This part closes the body of a classroom walking robot and carries its controller and dome. 3,000 a year. Datum: body centre, seam at z = 0, front +y; mm.
- Lower body: twelve-sided rim, 116 across flats. Four 2.9 × 9.5 tapping screws rise at (±24.5, ±37), heads seated at z = −3. Each passes through a post with a socket in its top, 6.7 wide and 1 deep.
- Controller: 53 × 56, corners 5, underside at z = 0.6. It drops in and is lifted out by two fingers. Its speaker sounds through the underside. A 13.6 × 7.6 power socket rises into it at (0, 20.5).
- Dome: sits at z = 10.6. Tabs 10 wide, with outer faces at y = ±51.9, hook outward under catches at z = 3.6, with barbs that stand out 1. The skirt's inner flats lie 47.8 from centre; gripping it must not free the tabs.
- Camera ribbon: leaves at the back, x = 12.
- Hold down a fuse holder (top z = −0.9, at 7, 40.5) and a charging socket (top z = −6.4, at −10.4, 40.5).
- Battery connector: 22 × 5.4, top z = −4.4, centred at (−19, 13.2); locate it.
- Battery: 70 × 35, top z = −3.4, centred at (0, −8), beside the connector. A foam pad, 44 × 26 × 2, is glued under the controller's pocket and presses it down.
- 40 N presses on the dome.

One ABS moulding can combine the lid, the controller's pocket and all the hold-downs, and 3,000 a year pays for its mould.

The pocket is 54 × 57 mm, which leaves 0.5 mm round the controller. A 68 × 26 mm widening gives each finger 7.5 mm. Two low rails carry the controller 0.6 mm above the floor, and a 14 × 8 mm window with a bevelled underside guides the power socket through.

Each dome tab passes a 3 mm slot and hooks under a 1.6 mm rib. Behind the tabs stand two spigots, 4.5 mm high and 0.25 mm inside the skirt. A squeeze therefore closes that small gap and stops before the barbs come free. The rear spigot is cut short on one side for the ribbon.

Four bosses reach 1 mm below the seam, so they centre the two halves and give each screw 7.5 mm of bite. Ribs under the deck end 0.2 mm above the fuse holder and the charging socket, and a small nest locates the battery connector.

CAD program (build123d, mm):

```python
"""Upper body. Here z counts from the ground, so the seam, z = 0 in the brief, lies at z = 85.4."""

import math
from build123d import *

DRAFT, FIT_DRAFT = 1, 0.6
WALL, THIN_WALL, LEAD_IN = 2, 1.6, 0.6
SIDES = 12
BODY_FLAT, BODY_CORNER, BODY_LOW, BODY_SEAM, BODY_HIGH = 58, 16, 65, 85.4, 96
BODY_TOP_EDGE = (3.5, 5)
BODY_GROOVE = 0.4
FLOOR = BODY_LOW + WALL
DECK = BODY_HIGH - WALL
BODY_SCREWS = [(x, y) for x in (-24.5, 24.5) for y in (-37, 37)]
COUPLER, COUPLER_AT, COUPLER_HALF = (5.4, 14), (-19, 13.2), 11  # XT30 (2+2): thick and high, mating face, length of each half
SERVICE_Y = 40.5
FUSE_X = 7
BALANCE_X = -10.4
FUSE_HOLDER = (13, 7)
FUSE_TOP = 84.5
BALANCE_SOCKET = (10, 6)
BALANCE_TOP = 79
PLAY = 0.2
POWER_Y = 20.5
POWER_BODY = (13.6, 7.6)
POCKET_FLOOR = 85.4
CONTROLLER, CONTROLLER_Z, CONTROLLER_CORNER = (53, 56), 86, 5
FINGER_ROOM = (68, 26)
PORT_X = 19.2
DOME_RINGS = [(50.3, BODY_HIGH), (50, 111), (46, 126), (38.5, 139), (29, 148.5), (21, 153)]
BAND_FLAT = 51.9
SKIRT_FOOT = 19.5
RIBBON_X = 12
DOME_WALL, TAB_WIDE = 2.5, 10
TAB_CATCH = 89
TAB_SLOT = 3
SPIGOT_HIGH, SPIGOT_PLAY, SPIGOT_LEAD = 4.5, 0.25, (0.9, 2)
RIBBON_GAP = (10.4, 2.2)


def lean(height, draft=DRAFT):
    return abs(height) * math.tan(math.radians(draft))


def oblong(wide, deep, corner, z, at=(0, 0)):
    with BuildSketch(Plane.XY.offset(z)) as outline:
        with Locations(at):
            RectangleRounded(wide, deep, corner) if corner else Rectangle(wide, deep)
    return outline.sketch


def dodecagon(flat, z, corner=0):
    with BuildSketch(Plane.XY.offset(z)) as outline:
        RegularPolygon(flat, SIDES, major_radius=False, rotation=180 / SIDES)
        if corner:
            fillet(outline.vertices(), corner)
    return outline.sketch


def pad(wide, deep, corner, z0, z1, at=(0, 0), draft=DRAFT, mode=Mode.ADD):
    """A block or pocket that has its size at z0 and narrows by the draft toward z1."""
    k = lean(z1 - z0, draft)
    ends = [oblong(wide, deep, corner, z0, at), oblong(wide - 2 * k, deep - 2 * k, corner and max(corner - k, 0.2), z1, at)]
    return loft(ends, ruled=True, mode=mode) if draft else extrude(ends[0], z1 - z0, dir=(0, 0, 1), mode=mode)


def pegs(d, z0, z1, places=((0, 0),), draft=DRAFT, mode=Mode.ADD):
    """Bosses or holes of diameter d at z0, which narrow by the draft toward z1."""
    far, high = d / 2 - lean(z1 - z0, draft), abs(z1 - z0)
    with Locations(*[(x, y, (z0 + z1) / 2) for x, y in places]):
        return Cone(*((d / 2, far) if z1 > z0 else (far, d / 2)), high, mode=mode) if draft else Cylinder(d / 2, high, mode=mode)


def holes(d, z0, z1, places=((0, 0),), draft=0):
    return pegs(d, z0, z1, places, draft, Mode.SUBTRACT)


def pocket(wide, deep, corner, z0, z1, at=(0, 0), draft=DRAFT):
    return pad(wide, deep, corner, z0, z1, at, draft, Mode.SUBTRACT)


inward, down = BODY_TOP_EDGE
k, tab_y = lean(BODY_HIGH - down - BODY_SEAM), BAND_FLAT + 0.3
room = [side + 1 for side in CONTROLLER]
with BuildPart() as body:
    loft([dodecagon(BODY_FLAT - inset, z, BODY_CORNER - inset) for inset, z in ((BODY_GROOVE, BODY_SEAM), (0, BODY_SEAM + BODY_GROOVE), (k, BODY_HIGH - down), (inward, BODY_HIGH))], ruled=True)
    loft([dodecagon(BODY_FLAT - inset, z, BODY_CORNER - inset) for inset, z in ((WALL, BODY_SEAM), (WALL + k, BODY_HIGH - down - 0.6), (inward + 1.1, DECK))], ruled=True, mode=Mode.SUBTRACT)
    # Pocket for the controller, widened for two fingers and its sound, with two rails and the window of the power socket
    for wide, deep in (room, FINGER_ROOM):
        pad(wide + 2 * WALL, deep + 2 * WALL, CONTROLLER_CORNER + WALL, DECK, POCKET_FLOOR - WALL)
    for wide, deep in (room, FINGER_ROOM):
        pocket(wide, deep, CONTROLLER_CORNER, BODY_HIGH, POCKET_FLOOR)
        pocket(wide + 2 * LEAD_IN, deep + 2 * LEAD_IN, CONTROLLER_CORNER + LEAD_IN, BODY_HIGH, BODY_HIGH - 2 * LEAD_IN, draft=45)
    for side in (-1, 1):
        pad(THIN_WALL, 34, 0.5, POCKET_FLOOR, CONTROLLER_Z, (side * PORT_X, 0))
    pocket(POWER_BODY[0] + 2 * PLAY, POWER_BODY[1] + 2 * PLAY, 0, POCKET_FLOOR, POCKET_FLOOR - WALL, (0, POWER_Y), 0)
    pocket(POWER_BODY[0] + 2.4, POWER_BODY[1] + 2.4, 0, POCKET_FLOOR - WALL, POCKET_FLOOR - WALL + 1.2, (0, POWER_Y), 45)
    # Under the pocket, a nest for the top of the battery's connector
    (x, y), thick, top = COUPLER_AT, COUPLER[0] + 3 * PLAY, FLOOR + COUPLER[1] + PLAY
    pad(COUPLER_HALF + THIN_WALL, THIN_WALL, 0, POCKET_FLOOR - 1, top - 1.8, (x, y + (thick + THIN_WALL) / 2))
    for side in (-1, 1):
        pad(THIN_WALL, thick + 1, 0, POCKET_FLOOR - 1, top, (x + side * COUPLER_HALF / 2, y + 0.5))
        pad(THIN_WALL, 3.6, 0, POCKET_FLOOR - 1, top - 1.4, (x + side * (COUPLER_HALF + PLAY + THIN_WALL / 2), y - 1.2))
    # Slots and catches for the dome's tabs
    for side in (-1, 1):
        pad(TAB_WIDE + 2, THIN_WALL, 0, BODY_HIGH - 1, TAB_CATCH, (0, side * (tab_y + THIN_WALL / 2 - 0.1)), FIT_DRAFT)
        pocket(TAB_WIDE + 0.6, TAB_SLOT, 0, BODY_HIGH, DECK, (0, side * (tab_y - TAB_SLOT / 2 - 0.1)), 0)
    # Behind each tab a spigot stands inside the dome's skirt. It centres the dome and bears a hand's grip; at the back it leaves room for the ribbon
    flat, top = DOME_RINGS[0][0] - DOME_WALL - SPIGOT_PLAY, BODY_HIGH + SPIGOT_HIGH
    with BuildPart():
        loft([dodecagon(flat - inset, z) for inset, z in ((0, BODY_HIGH), (lean(SPIGOT_HIGH - SPIGOT_LEAD[1], 1.2), top - SPIGOT_LEAD[1]), (SPIGOT_LEAD[0], top))], ruled=True)
        loft([dodecagon(flat - WALL + lean(z - BODY_HIGH), z) for z in (BODY_HIGH, top)], ruled=True, mode=Mode.SUBTRACT)
        pad(2 * SKIRT_FOOT, 2 * BODY_FLAT, 0, BODY_HIGH, top, mode=Mode.INTERSECT)
        pocket(RIBBON_GAP[0] + 1 + SKIRT_FOOT, BODY_FLAT, 0, BODY_HIGH, top, (RIBBON_X + SKIRT_FOOT / 2, -BODY_FLAT), -DRAFT)
    # Screw bosses, and the ribs that hold down fuse holder and balance socket
    pegs(6.6, DECK, BODY_SEAM - 1, BODY_SCREWS)
    holes(2.35, BODY_SEAM - 1, DECK, BODY_SCREWS, FIT_DRAFT)
    pad(THIN_WALL, FUSE_HOLDER[1], 0, DECK, FUSE_TOP + PLAY, (FUSE_X, SERVICE_Y))
    pad(THIN_WALL + 0.2, BALANCE_SOCKET[1], 0, DECK, BALANCE_TOP + PLAY, (BALANCE_X + 4.6, SERVICE_Y))

result = body.part
```
